In a hand gun for purified water at 1.5 bar (proof 4.5 bar), this part closes the valve's chamber from below, guides the poppet and is its seat; 2,000 a year. Measured inwards from the chamber's mouth, the gun's body has a 16.4 mm bore to 2.5 mm (its first 0.9 mm a 20° lead-in, 17.1 mm wide at the mouth), an M16 x 1 thread to 10 mm, a 15 mm ring gallery to 12.5 mm, through which the water must leave, and from 14 mm on a 12 mm bore that holds the pressure. The poppet goes in from the inner end: its 5.35 mm stem slides 5.3 mm and sticks out at the mouth, with an O-ring, 6.1 mm across before it enters the nut's bore, that moves between depths 0 and 7.3 mm, its neck above is 3.1 mm thick, and a spring closes it with 17 N on an O-ring of 8 mm outside diameter at a depth of 18 mm.

Guide, seat and three sealing places must share one axis, so the part is turned, from 18 mm hexagonal acetal bar. Turning leaves no parting line under an O-ring, acetal slides well on the stem, and the bar's own flats take the spanner.

The stem runs in a 5.5 mm bore, 0.075 mm clear a side. Above it the throat widens to 6.5 mm, so water can pass round the poppet's neck. The throat ends in a 45° cone opening to 8 mm, on which the poppet's O-ring beds.

Between throat and bore, a smooth 20° taper leads in the stem's O-ring when the poppet goes in. It narrows from 6.5 mm wide at 9 mm up to 5.5 mm wide at 7.6 mm up. A step only 0.3 mm long would be 59° a side and could cut the O-ring, which wants 20° at most. The O-ring's travel ends at 7.3 mm, so it runs wholly in the bore.

A 3 mm cross hole, 11 mm up, lets the water into the gallery. The gallery runs all round, so it doesn't matter at what angle the nut comes tight.

An O-ring in a groove above the hole keeps chamber pressure out of the gallery; another, on the neck under the thread, seals the mouth. Both have 1.5 mm cord in 1.2 mm of depth, a squeeze of 20%.

As drawn, the body can cut the upper one when the nut goes in: this O-ring is 12.6 mm across, and the body narrows from 15 to 12 mm between depths 12.5 and 14 mm, which is 45° a side. Before the body is made, that cone must stop at 12.8 mm wide, 13.6 mm deep, and a smooth 20° taper must lead on to 12 mm wide at 14.7 mm. The O-ring's groove starts at 14.5 mm, and its 1.5 mm cord bears on the bore from about 15 mm on, so it still seals on the plain bore.

The model, in FreeCAD:

```python
"""Valve nut. Guides the poppet and carries its seat; the water leaves by the cross hole."""

import math

import FreeCAD as App
import Part
from FreeCAD import Vector

X = Vector(1, 0, 0)
Z = Vector(0, 0, 1)
VALVE_THREAD = 16
CHAMBER_D = 12
NUT_AF, NUT_H = 18, 7.5
NUT_RELIEF, NUT_THREAD_END, NUT_CROSS, NUT_GROOVE, NUT_SEAT, NUT_BORE, NUT_THROAT, SEAT_D = 2.5, 9, 11, 14.5, 18, 5.5, 6.5, 8
GLAND_W, GLAND_DEPTH = 2, 1.2  # grooves for O-rings of 1.5 cord
STEM_LEAD = 1.4  # length of the 20 degree taper that leads the stem's O-ring from throat to bore
RELIEF_D, SLEEVE_D, SLEEVE_GROOVE_D = 14, CHAMBER_D - 0.2, CHAMBER_D - 2 * GLAND_DEPTH


def turned(*profile):
    """A profile of (diameter, z) corners, revolved about z."""
    points = [Vector(d / 2, 0, z) for d, z in profile]
    face = Part.Face(Part.makePolygon(points + points[:1]))
    return face.revolve(Vector(0, 0, 0), Z, 360)


def hexagon(flats, low, high, bore=0):
    radius = flats / math.sqrt(3)
    points = [Vector(radius * math.cos(math.radians(a)), radius * math.sin(math.radians(a)), low) for a in range(0, 360, 60)]
    prism = Part.Face(Part.makePolygon(points + points[:1])).extrude(Z * (high - low))
    if bore:
        prism = prism.cut(Part.makeCylinder(bore / 2, high - low, Vector(0, 0, low)))
    return prism


nut = hexagon(NUT_AF, -NUT_H, 0, NUT_BORE)
nut = nut.fuse(turned(
    (NUT_BORE, 0), (RELIEF_D, 0), (RELIEF_D, NUT_RELIEF), (VALVE_THREAD, NUT_RELIEF), (VALVE_THREAD, NUT_THREAD_END - 0.7), (VALVE_THREAD - 1.4, NUT_THREAD_END),
    (SLEEVE_D, NUT_THREAD_END), (SLEEVE_D, NUT_GROOVE), (SLEEVE_GROOVE_D, NUT_GROOVE), (SLEEVE_GROOVE_D, NUT_GROOVE + GLAND_W), (SLEEVE_D, NUT_GROOVE + GLAND_W),
    (SLEEVE_D, NUT_SEAT - 0.3), (SLEEVE_D - 0.6, NUT_SEAT), (SEAT_D, NUT_SEAT), (NUT_THROAT, NUT_SEAT - (SEAT_D - NUT_THROAT) / 2),
    (NUT_THROAT, NUT_THREAD_END), (NUT_BORE, NUT_THREAD_END - STEM_LEAD))).removeSplitter()
nut = nut.cut(Part.makeCylinder(1.5, NUT_AF, Vector(-NUT_AF / 2, 0, NUT_CROSS), X))

result = nut
Part.show(result)
```
